In a turbomolecular pump, the last four of nine rotor rows compress the gas towards a backing pressure of 0.1 mbar. The rows above have already squeezed the gas into a smaller volume, so holding gas back matters more here than speed. All four use the same disc. Depths are from its upper face.

- Shaft: aluminium, seat 30.1 to 30.118 mm across. The disc must stay tight on it at 120 °C and full speed.
- Next disc: its upper face lies at a depth of 8 mm, and the discs stand on one another.
- Fixed blade rows: one ends 1 mm above the datum, the next fills depths 4 to 7 mm. Their bore is 44 mm, and the lower one's openings begin at 116 mm diameter.
- Surrounding ring: 148 mm bore.
- Motion: 50,000 rpm, anticlockwise from above. If power fails, the rotor lands in its catch bearings, up to 0.15 mm higher, lower or to the side.
- Quantity: 1600 a year.

Compression calls for flat blades: at 20° they leave returning molecules little open way. There are 33, each 3 mm high and 0.8 mm thick. Their upper edges lead, so the striking faces look down towards the outlet.

The disc is turned from 7075 aluminium, and the slots are milled on five axes. Blades run from 116 mm, where the fixed openings begin, to 146 mm, 1 mm inside the ring. Their direct pull at the root is 2810 × 5236² × (0.073² − 0.058²)/2 = 76 MPa, modest for this alloy. Root corners of 1.5 mm make the 3 mm slot almost fully round there, which spreads the stress and suits the cutter.

A 42 mm hub carries on below the blades to a depth of 8 mm. It spaces the next disc and passes the fixed row with 1 mm all round. The 30 mm bore is shrunk on, at least 0.1 mm tight, since it widens at speed. Axial gaps are also 1 mm. All these gaps are far more than the 0.15 mm that the rotor can move when it lands.

The part in build123d (millimetres):

```python
"""Exhaust rotor disc."""

from collections import namedtuple
from math import cos, pi, radians, sin, tan
from build123d import *

WIDE_PLAY = 0.12
EDGE = 0.5
THROAT_D = 148
STACK_D = 158
Stage = namedtuple("Stage", "angle height blade root_d blades vanes nose bore hub_d")
INLET = Stage(40, 9, 0.7, 88, 32, 26, 2.1, 46, 62)  # blades without twist
MIDDLE = Stage(30, 5, 0.8, 100, 35, 30, 1.8, 30, 42)
EXHAUST = Stage(20, 3, 0.8, 116, 33, 32, 1.5, 30, 42)
STAGES = [INLET] * 2 + [MIDDLE] * 3 + [EXHAUST] * 4
TIP_D = 146
GAP = 1
STATOR_D = 154
SPLIT = 0.3
SPACER_STEP = 2
GALLERY_Z, RETURN_D, RETURN_Z, RETURNS = 1, 2.5, 2.5, 16
PITCH = {stage: 2 * (stage.height + GAP) for stage in STAGES}


def section(*corners):
    """Half section of a round piece from corners (diameter, height); a third number is a chamfer."""
    with BuildSketch(Plane.XZ) as sketch:
        Polygon(*[(d / 2, z) for d, z, *_ in corners], align=None)
        for d, z, size in (corner for corner in corners if len(corner) == 3):
            chamfer(sketch.vertices().sort_by_distance((d / 2, z, 0))[0], size)
    return sketch.sketch


def band(outside, bore, low, high):
    """Half section of a plain ring."""
    return section((bore, low), (outside, low), (outside, high), (bore, high))


def radial(angle, r, z):
    """A place on the side of the pump, its z axis pointing outward."""
    return Rot(0, 0, angle) * Plane.YZ.offset(r).location * Pos(0, z)


def passage(stage, stator):
    """The gap between two blades: the plane square to their slope, and its corners in that plane."""
    count, hand, end = (stage.vanes, -1, TIP_D / 2) if stator else (stage.blades, 1, STACK_D / 2)
    slope = radians(stage.angle)
    plane = Plane((0, 0, -stage.height / 2), x_dir=(1, 0, 0), z_dir=(0, hand * cos(slope), sin(slope)))
    side = [(r, r * tan(pi / count) * sin(slope) - stage.blade / 2) for r in (stage.root_d / 2, end)]
    return plane, [(r, -w) for r, w in side] + side[::-1]


def passage_cutter(stage, stator):
    plane, corners = passage(stage, stator)
    with BuildPart() as cutter:
        with BuildSketch(plane) as outline:
            Polygon(*corners, align=None)
            fillet(outline.vertices(), stage.nose)
        extrude(amount=PITCH[INLET], both=True)
    return cutter.part


def disc_blank(stage):
    with BuildPart() as blank:
        revolve(section((stage.bore, 0, EDGE), (stage.bore, -PITCH[stage], EDGE), (stage.hub_d, -PITCH[stage]),
                        (stage.hub_d, -stage.height), (TIP_D, -stage.height), (TIP_D, 0)))
    return blank.part


def stator_blank(stage):
    with BuildPart() as blank:
        revolve(band(STATOR_D - WIDE_PLAY, stage.hub_d + 2 * GAP, -stage.height, 0))
    return blank.part


def make_rotor_disc(stage):
    cutter = passage_cutter(stage, stator=False)
    with BuildPart() as disc:
        add(disc_blank(stage))
        with PolarLocations(0, stage.blades):
            add(cutter, mode=Mode.SUBTRACT)
    return disc.part


def make_stator_half(stage):
    cutter, step = passage_cutter(stage, stator=True), 360 / stage.vanes
    with BuildPart() as half:
        add(stator_blank(stage))
        split(bisect_by=Plane.ZX.offset(SPLIT / 2))
        with PolarLocations(0, stage.vanes // 2 - 1, step, 180 - step):
            add(cutter, mode=Mode.SUBTRACT)
    return half.part


def make_spacer(stage, height=None, returns=RETURNS):
    """Stands on a stator's rim; its skirt holds both halves together and centres on the ring below.

    Gas that creeps up behind the stack gathers in the gallery over each skirt and returns to the blades; vent air takes the same way."""
    top, skirt = height or stage.height + 2 * GAP, -(stage.height + SPACER_STEP - EDGE)
    outside, spigot = STACK_D - WIDE_PLAY, STATOR_D - WIDE_PLAY
    with BuildPart() as spacer:
        revolve(section((THROAT_D, 0), (STATOR_D, 0), (STATOR_D, skirt, 0.3), (outside, skirt), (outside, GALLERY_Z, 0.3),
                        (spigot, GALLERY_Z), (spigot, top, 0.3), (THROAT_D, top)))
        if returns:
            with Locations(*[radial(360 * i / returns, STACK_D / 2, RETURN_Z) for i in range(returns)]):
                Hole(RETURN_D / 2, STACK_D - THROAT_D)
    return spacer.part


KINDS = {INLET: "Inlet", MIDDLE: "Middle", EXHAUST: "Exhaust"}
disc, half, spacer = ({stage: make(stage) for stage in KINDS} for make in (make_rotor_disc, make_stator_half, make_spacer))

result = disc[EXHAUST]
```
